This piece bolts a 1 kW servo motor to its machine and carries the front bearing. Datum: shaft axis, y up; z runs rearward from the mounting face.
- Machine: 130 square frame; 110 h7 pilot, 6 high; four 9 mm holes on a 145 circle at 45 degrees; M5 jacking threads at (−57.5, 43) and quarter turns.
- Bearing 62 x 16 from z = 10, then a 0.5 shim and a 62 x 2 circlip. Load 1.33 kN radial, 0.51 kN axial.
- Seal 45 x 7, back at z = 7.5. A shaft circlip, 38 across, turns from z = 8.5.
- Housing tube: face z = 18.5, bore 121, outside 127, eight 10 mm fin groups with tips at 64.5.
- Four M5 tie screws at (−33.5, 58) and quarter turns; washers seat at z = 8.5.
- Coil ends start at z = 25, between diameters 74 and 114; the rotor at z = 32.
- IP65; 20,000 a year.

Bearing, seal, pilot and joint all need true round seats, while the metal between them only has to be stiff. I die-cast it in A380, parted at the plate's rear edge, and turn just the seats and faces.

The bearing sits in a 71 mm boss that reaches to z = 30.5, inside the coil ends and 1.5 mm short of the rotor. Its shoulder is at z = 10, and a groove at the far end takes the circlip. The seal has a shoulder of its own, bored to 43, so the shaft's circlip turns freely between the two.

A solid front would cast badly. A recess round the hub leaves a 4 mm wall, three ribs bridge it, and hub and ribs are cored from behind. Six more ribs stiffen the room for the coil ends.

A 6 mm spigot centres the housing and carries a 1.5 mm O-ring, squeezed by 23%. The tie screws' pockets open at the plate's edge, and their heads stay below the mounting face. Bolt heads seat on 7 mm of plate.

CAD program (FreeCAD, mm):

```python
"""Front flange."""

import math

import FreeCAD as App
import Part
from FreeCAD import Vector

STOCK = 0.5  # on the machined faces of castings
LEAD_IN = 0.5
EDGE_BREAK = 0.3  # round the mounting face and its holes
FLANGE, FLANGE_CORNER, FLANGE_T, FLANGE_DRAFT = 130, 21, 10, 3
PILOT_D, PILOT_H = 110, 6
BOLT_CIRCLE, BOLT_HOLE = 145, 9
JACK_AT, JACK_THREAD = (-57.5, 43), 5
TIE_AT = (-33.5, 58)
TIE_HOLE = 5.8
TIE_POCKET_W, TIE_SEAT = 12, 8.5
RECESS_D, RECESS_FLOOR, HUB_D, HUB_FACE = 99, 4, 64, -5.5
RIB_W, RIB_TOP, RIBS = 12, -3, 3
SEAL_D = 45
SEAL_SEAT = 7.5
SEAL_LIP_D = 43
FRONT_WALL, INNER_RIB_W, INNER_RIBS = 8, 3, 6
FRONT_BOSS_D, FRONT_BOSS_END, FRONT_ROOM_D = 71, 30.5, 115.8
PLATE_RIM, BOLT_SEAT, POCKET_FLOOR, HUB_POCKET_R, HUB_POCKET_W = 1.6, 7, 2.5, 27.1, 4.4  # cored from behind
BODY_D = 127
BODY_FRONT = 18.5
FIN_TIP = 64.5
FIN_GROUP_W = 10
FRONT_BORE = 121
SPIGOT_L, SPIGOT_PLAY, ROOM_D = 6, 0.02, 114.6
GROOVE_W = 2.15
GROOVE_DEPTH = 1.15
FRONT_BEARING, FRONT_BEARING_Z = (30, 62, 16, 40.4), 10  # 6206
SEAT_OVER = 0.02
BORE_CLIP = (65, 2.15, 2, 5.5)
SHIM_T = 0.5
FRONT_BEARING_END = FRONT_BEARING_Z + FRONT_BEARING[2]
CLIP_GROOVE_END = FRONT_BEARING_END + SHIM_T + BORE_CLIP[2]
CLIP_GROOVE_Z = CLIP_GROOVE_END - BORE_CLIP[1]
FRONT_RING_Z = BODY_FRONT + 2.5
FRONT_SEAT_D = FRONT_BEARING[1] + SEAT_OVER


def turn(point, angle):
    a = math.radians(angle)
    return point[0] * math.cos(a) - point[1] * math.sin(a), point[0] * math.sin(a) + point[1] * math.cos(a)


def polar(radius, angle):
    return turn((radius, 0), angle)


def around(shape, count, start=0):
    """Copies of a shape, evenly spaced round the Z axis."""
    return [shape.rotated(Vector(0, 0, 0), Vector(0, 0, 1), start + i * 360 / count) for i in range(count)]


def closed_wire(path):
    """Joins single points and arcs (start, middle, end) with straight lines."""
    edges = []
    for here, following in zip(path, path[1:] + path[:1]):
        if len(here) == 3:
            edges.append(Part.Arc(*here).toShape())
        if here[-1].distanceToPoint(following[0]) > 1e-6:
            edges.append(Part.LineSegment(here[-1], following[0]).toShape())
    return Part.Wire(edges)


def profile(*points, x=None):
    """A closed outline; a point's third number rounds that corner. It lies in XZ, or across the X axis at x."""
    corners = [Vector(p[0], 0, p[1]) if x is None else Vector(x, p[0], p[1]) for p in points]
    path = []
    for i, (point, corner) in enumerate(zip(points, corners)):
        if len(point) < 3:
            path.append([corner])
            continue
        radius = point[2]
        back = (corners[i - 1] - corner).normalize()
        ahead = (corners[(i + 1) % len(corners)] - corner).normalize()
        half = back.getAngle(ahead) / 2
        inward = (back + ahead).normalize()
        reach = radius / math.tan(half)
        path.append([corner + back * reach, corner + inward * (radius / math.sin(half) - radius), corner + ahead * reach])
    return Part.Face(closed_wire(path))


def revolved(*points):
    return profile(*points).revolve(Vector(0, 0, 0), Vector(0, 0, 1), 360)


def outline(arcs, z, inset=0):
    """Counterclockwise outline at a level, from arcs (x, y, radius, start angle, end angle)."""
    path = []
    for x, y, radius, start, end in arcs:
        r = radius - inset if end > start else radius + inset
        path.append([Vector(x + r * math.cos(math.radians(a)), y + r * math.sin(math.radians(a)), z)
                     for a in (start, (start + end) / 2, end)])
    return closed_wire(path)


def tapered(arcs, z, amount, taper):
    inset = abs(amount) * math.tan(math.radians(taper))
    return Part.makeLoft([outline(arcs, z), outline(arcs, z + amount, inset)], True, True)


def rounded_rectangle(length, width, radius, x=0):
    dx, dy = length / 2 - radius, width / 2 - radius
    return [(x + dx, dy, radius, 0, 90), (x - dx, dy, radius, 90, 180),
            (x - dx, -dy, radius, 180, 270), (x + dx, -dy, radius, 270, 360)]


def spigot(bore, face, ring, length, play=SPIGOT_PLAY):
    """Outline of a spigot from its joint face to its end, with the O-ring's groove and a lead-in."""
    r, root, end, sign = (bore - play) / 2, bore / 2 - GROOVE_DEPTH, face + length, length / abs(length)
    near, far = ring - sign * GROOVE_W / 2, ring + sign * GROOVE_W / 2
    return [(r, face), (r, near), (root, near), (root, far), (r, far), (r, end - sign * LEAD_IN), (r - LEAD_IN, end)]


PILOT = [(PILOT_D / 2 - LEAD_IN, -PILOT_H), (PILOT_D / 2, LEAD_IN - PILOT_H), (PILOT_D / 2, 0)]
SEAL_BORE = [(SEAL_D / 2 + LEAD_IN, HUB_FACE), (SEAL_D / 2, HUB_FACE + LEAD_IN), (SEAL_D / 2, SEAL_SEAT)]
FRONT_SPIGOT = spigot(FRONT_BORE, BODY_FRONT, FRONT_RING_Z, SPIGOT_L)


def body_outline(z, grow=0):
    """The round body with its eight fin groups."""
    r, half, corner, tip = BODY_D / 2 + grow, FIN_GROUP_W / 2 + grow, 0.6 + grow, FIN_TIP + grow
    fillet = 1
    arcs = []
    for quarter in (0, 90, 180, 270):
        for fin, across in ((-TIE_AT[0], 180), (TIE_AT[0], 270)):
            near = math.degrees(math.acos((fin + half + fillet) / (r + fillet)))
            far = math.degrees(math.acos((fin - half - fillet) / (r + fillet)))
            group = [
                (*polar(r + fillet, near), fillet, near + 180, 180),
                (fin + half - corner, tip - corner, corner, 0, 90),
                (fin - half + corner, tip - corner, corner, 90, 180),
                (*polar(r + fillet, far), fillet, 0, far - 180),
                (0, 0, r, far, across - far),
            ]
            arcs += [(*turn((x, y), quarter), radius, a + quarter, b + quarter) for x, y, radius, a, b in group]
    return outline(arcs, z)


def plate_pockets():
    """The pockets in the back of the plate: one in each corner, where the bolt's head seats, and two in each side."""
    r = 0.8
    side, body = FLANGE / 2 - PLATE_RIM - r, BODY_D / 2 + 0.4 + r  # where the corner rounds have their centres
    tie, fin = (TIE_POCKET_W + 3) / 2 + r, (FIN_GROUP_W + 0.8) / 2 + r
    lug, middle = -TIE_AT[0], FLANGE / 2 - FLANGE_CORNER

    def pocket(arcs):
        return Part.makeLoft([outline(arcs, FLANGE_T), outline(arcs, BOLT_SEAT, 0.3)], True, True)

    def side_pocket(clear):
        x = lug - clear
        tip, low = math.degrees(math.asin(side / body)), math.degrees(math.acos(x / body))
        return pocket([(0, 0, body - r, tip, low), (*polar(body, low), r, low + 180, 360),
                       (x, side, r, 0, 90), (*polar(body, tip), r, 90, tip + 180)])

    x, y = lug + fin, lug + tie
    high, low = math.degrees(math.acos(x / body)), math.degrees(math.asin(y / body))
    corner_pocket = pocket([(0, 0, body - r, high, low), (*polar(body, low), r, low + 180, 270), (side, y, r, 270, 360),
                            (middle, middle, FLANGE_CORNER - PLATE_RIM, 0, 90),
                            (x, side, r, 90, 180), (*polar(body, high), r, 180, high + 180)])
    tie_side = side_pocket(tie).mirror(Vector(0, 0, 0), Vector(1, 0, 0))
    return around(corner_pocket, 4) + around(side_pocket(fin), 4) + around(tie_side, 4)


def flange_recess():
    """The ring round the hub, less its three ribs."""
    hub, recess = HUB_D / 2, RECESS_D / 2
    room = revolved((0, -PILOT_H - 1), (recess + 0.1, -PILOT_H - 1), (recess - 0.5, RECESS_FLOOR), (hub + 1, RECESS_FLOOR), (hub, HUB_FACE, 1), (0, HUB_FACE))
    rib = profile((-RIB_W / 2 - 0.7, RECESS_FLOOR + 1), (-RIB_W / 2, RIB_TOP, 0.8), (RIB_W / 2, RIB_TOP, 0.8), (RIB_W / 2 + 0.7, RECESS_FLOOR + 1), x=hub - 3)
    rib = rib.extrude(Vector(recess - hub + 5, 0, 0))
    room = room.cut(around(rib, RIBS, -90)).removeSplitter()
    return room.makeFillet(1.5, [e for e in room.Edges if e.CenterOfMass.z > RECESS_FLOOR - 0.01])


def flange_casting():
    """Die casting, parted at the rear edge of the plate."""
    bore, lip, boss, room = FRONT_BEARING[1] / 2, SEAL_LIP_D / 2, FRONT_BOSS_D / 2, FRONT_ROOM_D / 2
    spigot_end, shoulder, groove = BODY_FRONT + SPIGOT_L + STOCK, FRONT_BEARING_Z + STOCK, RECESS_D / 2 + 3

    inside = revolved((boss - 0.1, FRONT_BOSS_END + 1), (boss + 0.9, FRONT_WALL, 2), (groove - 0.3, FRONT_WALL, 1.5), (groove, POCKET_FLOOR, 1.5), (room - 0.6, POCKET_FLOOR, 1.5), (room + 0.1, FRONT_BOSS_END + 1))
    root = (INNER_RIB_W + 1.2) / 2
    crest = root - (BODY_FRONT - POCKET_FLOOR + 1) * math.tan(math.radians(2.5))
    rib = profile((-root, POCKET_FLOOR - 1), (root, POCKET_FLOOR - 1), (crest, BODY_FRONT), (-crest, BODY_FRONT), x=boss - 2)
    inside = inside.cut(around(rib.extrude(Vector(room - boss + 4, 0, 0)), INNER_RIBS))

    flange = tapered(rounded_rectangle(FLANGE, FLANGE, FLANGE_CORNER), FLANGE_T, -FLANGE_T - STOCK, FLANGE_DRAFT)
    # Pockets behind the plate
    flange = flange.cut(plate_pockets())
    flange = flange.fuse(Part.makeLoft([body_outline(FLANGE_T, 0.25), body_outline(BODY_FRONT + STOCK)], True, True))
    flange = flange.fuse(revolved((0, -PILOT_H), (PILOT_D / 2 + 0.3, -PILOT_H), (PILOT_D / 2 + 0.6, 0), (FRONT_BORE / 2 + 0.6, BODY_FRONT), (FRONT_BORE / 2 + 0.3, spigot_end),
                                  (boss + 0.5, spigot_end), (boss, FRONT_BOSS_END), (0, FRONT_BOSS_END))).removeSplitter()
    flange = flange.cut(flange_recess())
    # Ribbed room for the coil ends, and the cored bore
    flange = flange.cut(inside)
    flange = flange.cut(revolved((0, -PILOT_H), (SEAL_D / 2 - 0.3, -PILOT_H), (SEAL_D / 2 - 0.8, SEAL_SEAT - STOCK), (lip - 0.4, SEAL_SEAT - STOCK), (lip - 0.5, FLANGE_T), (lip - 0.45, shoulder),
                                 (bore - 1, shoulder, 0.8), (bore - 0.3, FRONT_BOSS_END), (0, FRONT_BOSS_END)))
    # Hub and ribs are hollow from behind
    w = HUB_POCKET_W / 2
    slot = [(0, 0, HUB_POCKET_R + w, -21, 21), (*polar(HUB_POCKET_R, 21), w, 21, 201),
            (0, 0, HUB_POCKET_R - w, 21, -21), (*polar(HUB_POCKET_R, -21), w, 159, 339)]
    flange = flange.cut(around(tapered(slot, shoulder + 0.1, HUB_FACE + 4.5 - shoulder, 3), INNER_RIBS, 30))
    hollow = rounded_rectangle(11, 5.5, 2, x=(HUB_D + RECESS_D) / 4 + 1.8)
    flange = flange.cut(around(tapered(hollow, FRONT_WALL + 1, RIB_TOP + 2.5 - FRONT_WALL, 4), RIBS, -90))
    # Open pockets for the tie screws' heads
    w = (TIE_POCKET_W + 0.5) / 2
    slot = [(TIE_AT[0], TIE_AT[1] + TIE_POCKET_W, w, 0, 180), (TIE_AT[0], TIE_AT[1], w, 180, 360)]
    flange = flange.cut(around(tapered(slot, -2 * STOCK, TIE_SEAT + 2 * STOCK, 3.5), 4))
    # Cored holes: for the bolts, and in all eight lugs
    core = Part.makeCone(BOLT_HOLE / 2 - 0.3, BOLT_HOLE / 2 - 0.85, FLANGE_T + STOCK, Vector(BOLT_CIRCLE / 2, 0, -STOCK))
    flange = flange.cut(around(core, 4, 45))
    for x in (TIE_AT[0], -TIE_AT[0]):
        core = Part.makeCone(TIE_HOLE / 2 - 0.9, TIE_HOLE / 2 - 0.3, BODY_FRONT - POCKET_FLOOR, Vector(x, TIE_AT[1], POCKET_FLOOR + STOCK))
        flange = flange.cut(around(core, 4))
    return flange.removeSplitter()


def mounting_face(flange):
    faces = [f for f in flange.Faces if isinstance(f.Surface, Part.Plane) and abs(f.CenterOfMass.z) < 0.01]
    return max(faces, key=lambda f: f.Area)


bore, far = FRONT_SEAT_D / 2, FLANGE
groove = BORE_CLIP[0] / 2
spigot_end = BODY_FRONT + SPIGOT_L
flange = flange_casting()
flange = flange.cut(revolved(*PILOT, (far, 0), (far, -PILOT_H - 1), (PILOT_D / 2 - LEAD_IN - 1, -PILOT_H - 1)))
flange = flange.cut(revolved((far, BODY_FRONT), *FRONT_SPIGOT, (ROOM_D / 2 - 2, spigot_end), (ROOM_D / 2 - 2, spigot_end + 2), (far, spigot_end + 2)))
# Seal bore, bearing seat and circlip groove
flange = flange.cut(revolved((0, HUB_FACE - 1), (SEAL_D / 2 + LEAD_IN + 1, HUB_FACE - 1), *SEAL_BORE[1:], (SEAL_LIP_D / 2, SEAL_SEAT), (SEAL_LIP_D / 2, FRONT_BEARING_Z),
                             (bore, FRONT_BEARING_Z), (bore, CLIP_GROOVE_Z), (groove, CLIP_GROOVE_Z), (groove, CLIP_GROOVE_END), (bore, CLIP_GROOVE_END),
                             (bore, FRONT_BOSS_END - LEAD_IN), (bore + LEAD_IN + 1, FRONT_BOSS_END + 1), (0, FRONT_BOSS_END + 1)))
flange = flange.cut(around(Part.makeCylinder(BOLT_HOLE / 2, FLANGE_T + 1, Vector(BOLT_CIRCLE / 2, 0, 0)), 4, 45))
flange = flange.cut(around(Part.makeCylinder(JACK_THREAD / 2, FLANGE_T + 1, Vector(*JACK_AT, 0)), 4))
flange = flange.cut(around(Part.makeCylinder(TIE_HOLE / 2, BODY_FRONT + 1, Vector(*TIE_AT, 0)), 4))
flange = flange.removeSplitter()
flange = flange.makeChamfer(EDGE_BREAK, [e for e in mounting_face(flange).Edges if e.Vertexes[0].Point.Length > PILOT_D / 2 + 1])

result = flange
Part.show(result)
```
